A battery tug is lifted by four eyes that stand up through its deck. This part carries the front two and ties the chassis together there. Positions: x from the centre line, y back from the front face, z up from the floor.

- Two upright S355 main plates, 12 mm thick, stand at x = ±152. Each has a notch from y 37 to 62 with its floor at z 665; the part goes in there.
- The deck's underside is at z 727.
- Each eye is a 12 mm plate, 80 mm wide at its foot, centred on x = ±152. It bears on the part's rear face at y 49.
- Each eye has two M10 threads, at 25 mm to either side of its centre and z 695. The screws enter from the front.
- Load: the tug weighs 345 kg, and two eyes may carry it all, 1.7 kN each.
- 120 a year.

The part has to give both eyes a flat back and pass their load into the main plates. A plain strip across both notches does that, laser-cut from S355 plate and welded in.

It is 62 mm high, which fills the space from notch floor to deck. At 384 mm long it backs the full 80 mm foot of each eye, 34 mm beyond each main plate's outer face. Four 11 mm holes at x = ±127 and ±177 clear the M10 screws, so each eye is held on both sides of its main plate.

Strength does not set the thickness. Each screw passes on 0.85 kN at 25 mm from the plate's middle, or 21 N m. On a 12 × 62 section that is under 3 MPa. I take 12 mm because the main plates use it, so one sheet serves both, and the strip and the eye together fit the 25 mm notch. The corners have a 3 mm radius.

The model, in build123d:

```python
"""Eye beam, drawn as seen from the front: x is the brief's x, y is the height above the floor, and z runs forward from the rear face, which lies at the brief's y 49."""

import math
from build123d import *

HEIGHT = 730
PANEL = 3
UNDER = HEIGHT - PANEL                      # underside of the deck
RIB_X = 152                                 # main plates and eyes are centred on these lines
EYE_BOLT_X = 25
EYE_BOLT_Z = 695
PLATE = 12
BEAM_Z = 665
BEAM_X = 192
CLEAR = {3: 3.4, 4: 4.5, 5: 5.5, 6: 6.6, 8: 9, 10: 11, 12: 13.5}
BOTH = (-1, 1)
CUT = Mode.SUBTRACT


def outline(*corners):
    """A face through corners (x, y), or (x, y, radius) where the corner is rounded."""
    points, spans = [Vector(c[0], c[1]) for c in corners], []
    for k, (c, p) in enumerate(zip(corners, points)):
        a, b = (points[k - 1] - p).normalized(), (points[(k + 1) % len(points)] - p).normalized()
        r, half = c[2] if len(c) > 2 else 0, math.radians(a.get_angle(b)) / 2
        spans.append((p + a * (r / math.tan(half)), p + (a + b).normalized() * (r / math.sin(half) - r), p + b * (r / math.tan(half))) if r else (p,))
    edges = []
    for span, following in zip(spans, spans[1:] + spans[:1]):
        if len(span) == 3:
            edges.append(Edge.make_three_point_arc(*span))
        if (following[0] - span[-1]).length > 1e-6:
            edges.append(Edge.make_line(span[-1], following[0]))
    face = Face(Wire(edges))
    return face if face.normal_at().Z > 0 else -face


def window(x0, x1, y0, y1, r=0):
    return outline((x0, y0, r), (x1, y0, r), (x1, y1, r), (x0, y1, r))


def grid(dx, dy, about=(0, 0)):
    return [(about[0] + x, about[1] + y) for x in sorted({-dx / 2, dx / 2}) for y in sorted({-dy / 2, dy / 2})]


def holes(d, places):
    """Round holes in the sketch that is being drawn."""
    with Locations(*places):
        Circle(d / 2, mode=CUT)


EYE_BOLTS = [p for s in BOTH for p in grid(2 * EYE_BOLT_X, 0, (s * RIB_X, EYE_BOLT_Z))]

with BuildPart() as beam:
    with BuildSketch():
        add(window(-BEAM_X, BEAM_X, BEAM_Z, UNDER, 3))
        holes(CLEAR[10], EYE_BOLTS)
    extrude(amount=PLATE)

result = beam.part
```
